This body carries a fan on the end of a passively cooled accelerator card and turns its air into the fins, in a 35 °C computer case; 300 are needed a year. Measured from the middle of the card's flat underside at its end, the card is 98 mm wide and 38 mm thick (39.04 at most), with upper corners dropping 3 mm over the outer 15; a power plug 18 mm wide, 15 high and 19.6 long sits 19.5 mm left, seen from the card, its wires leaving downward; and the fan's outlet face is centred 41.5 mm back and 22.9 mm up, sloping 28° down rearward, with an 80 mm square frame (0.5 oversize at most), 4 mm flange and 4.3 mm holes 71.5 mm apart. It may cover 25 mm of card, must slide on by hand, bear a 40 N push and hold the 170 g unit any way up.

The card's thickness varies, so the grip has to spring. The socket is 98.8 × 39.2 mm and 20 mm deep. Under its roof, two bowed leaves end in four tips 36.8 mm above the floor, which a 38 mm card lifts by 1.2 mm. The roof is 3.2 mm thick at the mouth, so that the leaves' roots stand no lower than the socket's ceiling, 39.2 mm above the floor, and a card of 39.04 mm passes under them. In a 2 mm roof they would stand only about 38 mm above the floor at their lowest, and that card would run into them by about 1 mm.

From such high roots it takes a bow of 3 mm to bring the tips down to the card. The thickest card lifts them by 2.2 mm and nearly flattens the leaves, which moves each tip outward by about 0.55 mm: 0.35 as the arc straightens and 0.2 as the tip turns. Neighbouring tips therefore stand 1.6 mm apart, which leaves 0.5 mm between them.

At 300 a year a mould is hard to repay, so the duct is one PETG print. It stands on its mouth, and the leaves bend along the layers.

Behind the socket a wedge chamber leads to the sloped collar. Its 81 mm pocket clears the fan by 0.5 mm a side, over a 1 mm ledge. Two lugs with 30° undersides wedge the flange's front edge. At the rear, 6 mm holes with 10.5 mm counterbores take two 4.8 mm tapping screws from below, with room to push the fan forward first.

A hood 19 mm wide, open through the floor, keeps the plug and wires out of the fan. Its rim also stops a 38 mm card: 40 N on about 90 mm² is 0.44 MPa.

The part in FreeCAD (millimetres):

```python
"""Duct. The origin is the middle of the mouth's lower edge, with Y to the rear and Z up: the card's end is at Y = 20, its underside at Z = 1.6."""

import math
import FreeCAD as App
import Part
from FreeCAD import Vector

CARD_W, CARD_H = 98, 38
PLAY_W, PLAY_H = 0.8, 1.2  # for the print's shrinkage, and for the thickest card
WALL, FLOOR, ROOF_T = 2, 1.6, 3.2  # the roof takes in the leaves' roots, clear of the thickest card
MOUTH_W = CARD_W + PLAY_W + 2 * WALL
MOUTH_H = FLOOR + CARD_H + PLAY_H + ROOF_T
ROOF_W, ROOF_DROP = 68, 3  # the sloped corners key the duct to the card
SOCKET, ROOF_SLOPE = 20, 3  # the roof thickens toward the collar
LEAD_IN = 0.6
STEP = 2.4  # a step under the roof closes the gap over the card's end
LEAF_SPAN, LEAF_T, LEAF_BOW, SPINE = 34, 1.6, 3, 3
TIP_ROOM = 0.5  # the tips end short of the span by this, as they spread when the card flattens the leaves
LEAF_FRONT, LEAF_REAR, TIP_Y, TIP_W = 1.5, 23, 12.4, 1.2  # the tips bear mid-way, so that the duct hangs level either way up
SKIN, SLIT, LEAF_GAP = 1.2, 0.4, 0.6  # the roof over a leaf, the room between them, and the room round the leaf
FAN = 80
FAN_T = 25
FLANGE = 4
FAN_PITCH = 71.5
TILT = 28
SEAT_Y, SEAT_Z = 61.5, 24.5
FAN_PLAY = 0.5  # the fan's frame may be 0.5 over size
POCKET = FAN + 2 * FAN_PLAY
COLLAR, COLLAR_H = POCKET + 2 * WALL, 8
COLLAR_FOOT = 45.2  # height at which the roof meets the collar
THROAT = 78  # leaves a ledge under the fan's flange
RAMP = 12  # the floor rises to the rear ledge over this length
LEAN = 8  # the rear faces lean back further, so that they print without support
PAD, PAD_R, PAD_H = 18, 7, 2.5
LUG_W, LUG_REACH, LUG_ANGLE = 12, 2, 30  # the front of the fan's lower flange is wedged under two lugs
SCREW_HOLE, COUNTERBORE = 6, 10.5  # wide, so that the fan can be pushed tight under the lugs
HOOD_X, HOOD_W, HOOD_H, HOOD_WALL = -19.5, 19, 18.5, 1.6
HOOD_RUN, HOOD_R = 19, 16  # room to draw the plug; behind this the hood falls as the fan does, over the wires


def tilted(y, z, angle):
    """A placement at a point on the duct's middle, its Z axis tilted from upright toward the rear."""
    return App.Placement(Vector(0, y, z), App.Rotation(Vector(1, 0, 0), -angle))


SEAT = tilted(SEAT_Y, SEAT_Z, TILT)
ROOF = tilted(0, MOUTH_H, -ROOF_SLOPE)
SCREW_SEATS = [(-FAN_PITCH / 2, FAN_PITCH / 2), (FAN_PITCH / 2, FAN_PITCH / 2)]


def placed(shape, placement):
    """A copy of a shape, moved from the origin to a placement."""
    shape = shape.copy()
    shape.Placement = placement.multiply(shape.Placement)
    return shape


def bar(outline, width):
    """A prism along X, centred on the origin, from the (y, z) corners of its outline."""
    points = [Vector(-width / 2, y, z) for y, z in outline]
    return Part.Face(Part.makePolygon(points + points[:1])).extrude(Vector(width, 0, 0))


def section(right):
    """A closed wire from the corners of its right half."""
    points = [Vector(*p) for p in right] + [Vector(-x, y, z) for x, y, z in reversed(right)]
    return Part.makePolygon(points + points[:1])


def mouth(y, inset, low, top, rise=0):
    """The six-sided section of the socket, its sides inset from the outside and its middle raised by rise."""
    x = MOUTH_W / 2 - inset
    return section([(x, y, low), (x, y, top - ROOF_DROP), (ROOF_W / 2, y, top + rise)])


def fan_end(side, low, high, back=0):
    """The section of a square tube round the fan's axis, from height low at the rear to high in front."""
    tilt = math.radians(TILT)
    rear = SEAT_Y + (side / 2 + back) / math.cos(tilt) + (low - SEAT_Z) * math.tan(tilt)
    front = SEAT_Y - side / 2 / math.cos(tilt) + (high - SEAT_Z) * math.tan(tilt)
    return section([(side / 2, rear, low), (side / 2, front, high), (ROOF_W / 2, front, high)])


def wedge(*sections):
    """Socket, blend and collar as one solid: the outside of the duct, or the air in it."""
    blend = Part.makeLoft(list(sections), True, True)
    collar = Part.Face(sections[-1]).extrude(SEAT.Rotation.multVec(Vector(0, 0, FAN_T)))
    return blend.fuse(collar)


def hood(wall):
    """The room for the power lead, grown by wall."""
    tilt = math.radians(TILT)
    top, knee = HOOD_H + wall, SOCKET + HOOD_RUN + wall * math.tan(tilt / 2)
    room = bar([(SOCKET, 0), (knee + top / math.tan(tilt), 0), (knee, top), (SOCKET, top)], HOOD_W + 2 * wall)
    bend = [e for e in room.Edges if e.CenterOfMass.isEqual(Vector(0, knee, top), 1e-4)]
    return room.makeFillet(HOOD_R + wall, bend).translated(Vector(HOOD_X, 0, 0))


def diamond(gap):
    """The room that a leaf takes under the roof's skin, grown by gap."""
    right = [(SPINE / 2, LEAF_FRONT), (LEAF_SPAN / 2, TIP_Y), (LEAF_SPAN / 2, TIP_Y + TIP_W), (SPINE, LEAF_REAR)]
    outline = Part.Face(section([(x, y, 0) for x, y in right]))
    if gap:
        outline = outline.makeOffset2D(gap, 2)
    room = outline.extrude(Vector(0, 0, -2 * (LEAF_BOW + LEAF_T)))
    return placed(room.translated(Vector(0, 0, -SKIN)), ROOF)


def leaf():
    """A spring that presses the card onto the floor. It bends along the layers, and its bowed, slanting front edge is a ramp."""
    top, tip = -SKIN - SLIT, LEAF_SPAN / 2 - TIP_ROOM
    low = top - LEAF_T
    a, b = Vector(-tip, 0, top - LEAF_BOW), Vector(tip, 0, top - LEAF_BOW)
    c, d = Vector(tip, 0, low - LEAF_BOW), Vector(-tip, 0, low - LEAF_BOW)
    outline = Part.Wire([
        Part.Arc(a, Vector(0, 0, top), b).toShape(),
        Part.LineSegment(b, c).toShape(),
        Part.Arc(c, Vector(0, 0, low), d).toShape(),
        Part.LineSegment(d, a).toShape(),
    ])
    spring = Part.Face(outline).extrude(Vector(0, LEAF_REAR, 0))
    return placed(spring, ROOF).common(diamond(0))


def lug():
    """A hook on the collar's front wall, whose sloped underside bears on the edge of the fan's lower flange."""
    slope = math.tan(math.radians(LUG_ANGLE))
    back, tip = -FAN / 2 - FAN_PLAY, -FAN / 2 + LUG_REACH
    hook = bar([(back, FLANGE - FAN_PLAY * slope), (tip, FLANGE + LUG_REACH * slope),
                (tip, COLLAR_H), (back, COLLAR_H)], LUG_W)
    return placed(hook, SEAT)


def pair(part, spacing):
    """Two copies of a part, side by side."""
    return part.translated(Vector(-spacing / 2, 0, 0)).fuse(part.translated(Vector(spacing / 2, 0, 0)))


relief = COLLAR_H * math.tan(math.radians(LEAN))
reach = FAN_PITCH / 2 - PAD_R + PAD / 2
ledge = SEAT.multVec(Vector(0, THROAT / 2, 0))
ceiling, step, shoulder = MOUTH_H - ROOF_T, SOCKET - PLAY_H, SOCKET + WALL

air = wedge(mouth(0, WALL, FLOOR, ceiling), mouth(step, WALL, FLOOR, ceiling),
            mouth(step + STEP, WALL, FLOOR, ceiling - STEP), fan_end(THROAT, FLOOR, ceiling - STEP))
# Pads under the fan's corners: the front pair hangs from the roof, the rear pair stands on the floor
core = PAD - 2 * PAD_R
for row, depth, lean in ((-reach, PAD_H, 0), (reach, PAD, LEAN)):
    down = tilted(0, 0, TILT + lean).multVec(Vector(0, 0, -depth))
    for x in (-reach, reach):
        outline = Part.makePlane(core, core, Vector(x - core / 2, row - core / 2, 0)).makeOffset2D(PAD_R)
        air = air.cut(placed(outline, SEAT).extrude(down))
ramp = bar([(ledge.y - RAMP, FLOOR), (ledge.y, FLOOR), (ledge.y, ledge.z)], POCKET)
air = air.cut(ramp).cut(hood(HOOD_WALL))

recess = diamond(LEAF_GAP).cut(
    Part.makeBox(SPINE, 2 * SEAT_Y, COLLAR_FOOT, Vector(-SPINE / 2, -SEAT_Y, 0))  # the spine stays
)

duct = wedge(mouth(0, 0, 0, MOUTH_H), mouth(shoulder, 0, 0, MOUTH_H, shoulder * math.tan(math.radians(ROOF_SLOPE))),
             fan_end(COLLAR, 0, COLLAR_FOOT, relief))
above_collar = placed(Part.makeBox(2 * COLLAR, 2 * COLLAR, 2 * FAN_T, Vector(-COLLAR, -COLLAR, COLLAR_H)), SEAT)
duct = duct.cut(above_collar).cut(air)
duct = duct.cut(hood(0)).removeSplitter()  # open through the floor
front = min(duct.Faces, key=lambda face: face.CenterOfMass.y)
rim = [wire for wire in front.Wires if not wire.isSame(front.OuterWire)][0]
duct = duct.makeChamfer(LEAD_IN, rim.Edges)
duct = duct.cut(pair(recess, LEAF_SPAN + LEAF_GAP)).fuse(pair(leaf(), LEAF_SPAN + LEAF_GAP))
pocket = placed(  # the fan's pocket
    bar([(-POCKET / 2, 0), (POCKET / 2, 0), (POCKET / 2 + relief, COLLAR_H), (-POCKET / 2, COLLAR_H)], POCKET),
    SEAT,
)
duct = duct.cut(pocket).fuse(pair(lug(), POCKET - LUG_W))
for x, y in SCREW_SEATS:
    screw_hole = Part.makeCylinder(SCREW_HOLE / 2, PAD_H, Vector(x, y, -PAD_H))
    counterbore = Part.makeCylinder(COUNTERBORE / 2, PAD, Vector(x, y, -PAD_H - PAD))
    duct = duct.cut(placed(screw_hole, SEAT)).cut(placed(counterbore, SEAT))

result = duct.removeSplitter()
Part.show(result)
```
